A pneumatic cylinder has a 5 mm slot along its 400 mm barrel, and a driver runs along it at up to 2 m/s. Design the strip that keeps dust and swarf out of the slot; 10,000 a year.

It lies in a recess 11.6 mm wide and 0.2 mm deep, and must not stand above it. Magnetic strips, 2 mm wide and centred 4.7 mm each side of the slot's middle, hold it down. It passes through the driver in a tunnel 12 mm wide. Measured from the driver's middle, it leaves the recess at 48 mm, is 4.3 mm higher at 24 mm, stays level across the middle and comes down in the same way. This wave travels with every stroke. Each end is clamped under a pad that reaches 8.5 mm beyond the barrel; a 3 mm screw stands behind the pad, centred 12 mm from the barrel, which leaves the strip room for 10.5 mm.

The magnets call for a magnetic strip, and the travelling wave calls for a springy one. Hard-rolled 301 stainless is both, and it doesn't rust.

Thickness follows from the bend. Climbing 4.3 mm in 24 mm takes two arcs of about 34 mm radius with a short straight between them. At 0.15 mm the surface strain is 0.075 / 34 = 0.22%, roughly 415 MPa, well inside the elastic range of hard 301. But every stroke bends the strip both ways, so fatigue sets the limit: about 0.4 of full-hard 301's 1,275 MPa, or 510 MPa, with edges free of burrs. The strip stays a fifth below that. At twice the thickness the stress would double and pass the limit, and the strip would stand out of its recess.

It is 11 mm wide. That leaves 0.3 mm to each side of the recess, laps 3 mm over each edge of the slot and covers nearly all of both magnets.

The ends lie 418 mm apart, 9 mm beyond the barrel at each end, which fills the clamping pads. The wave takes up another millimetre. The strip is sheared flat from slit coil with deburred edges; all its bends are elastic.

CAD program (CadQuery, mm):

```python
"""Cover strip. A flat strip, drawn as it lies threaded through the driver.

y = 0 is the driver's middle, here 6 mm past the barrel's middle; z = 0 is the bore's centre, 17 mm below the barrel's top.
"""

import math
import cadquery as cq

STROKE = 250
LENGTH = STROKE + 200
AXIS_Z = 28
DRIVER_Y = 231
BARREL_H = 45
TOP_UP = BARREL_H - AXIS_Z
RECESS_DEPTH = 0.2
STRIP_W, STRIP_T = 11, 0.15
STRIP_RISE, STRIP_RAMP, STRIP_END = 4.3, 48, 16
STRIP_UP = TOP_UP - RECESS_DEPTH
RAMP_STRAIGHT = 2
CREST = 24  # the strip runs level this far each side of the driver's middle


def ramp_bends(rise, ramp):
    """Angle and radius of the two arcs that, with a short straight between them, take a band from level to its crest."""
    run, rise = ramp - CREST, abs(rise)
    angle = 2 * math.atan(rise / (run + RAMP_STRAIGHT))
    return math.degrees(angle), (run - RAMP_STRAIGHT * math.cos(angle)) / (2 * math.sin(angle))


def wave(up, rise, ramp, start, end):
    """The line of a band in (y, z) about the driver's middle: level, a ramp, the crest, and back."""
    angle, radius = ramp_bends(rise, ramp)
    run, lift = radius * math.sin(math.radians(angle)), math.copysign(radius * (1 - math.cos(math.radians(angle))), rise)
    return (
        cq.Workplane("YZ")
        .moveTo(start, up)
        .lineTo(-ramp, up)
        .tangentArcPoint((-ramp + run, up + lift), relative=False)
        .lineTo(-CREST - run, up + rise - lift)
        .tangentArcPoint((-CREST, up + rise), relative=False)
        .lineTo(CREST, up + rise)
        .tangentArcPoint((CREST + run, up + rise - lift), relative=False)
        .lineTo(ramp - run, up + lift)
        .tangentArcPoint((ramp, up), relative=False)
        .lineTo(end, up)
        .wire()
    )


start, end = STRIP_END - DRIVER_Y, LENGTH - STRIP_END - DRIVER_Y
strip = (
    cq.Workplane("XZ", origin=(0, start, 0))
    .center(0, STRIP_UP + STRIP_T / 2)
    .rect(STRIP_W, STRIP_T)
    .sweep(wave(STRIP_UP, STRIP_RISE, STRIP_RAMP, start, end))
)

result = strip
```
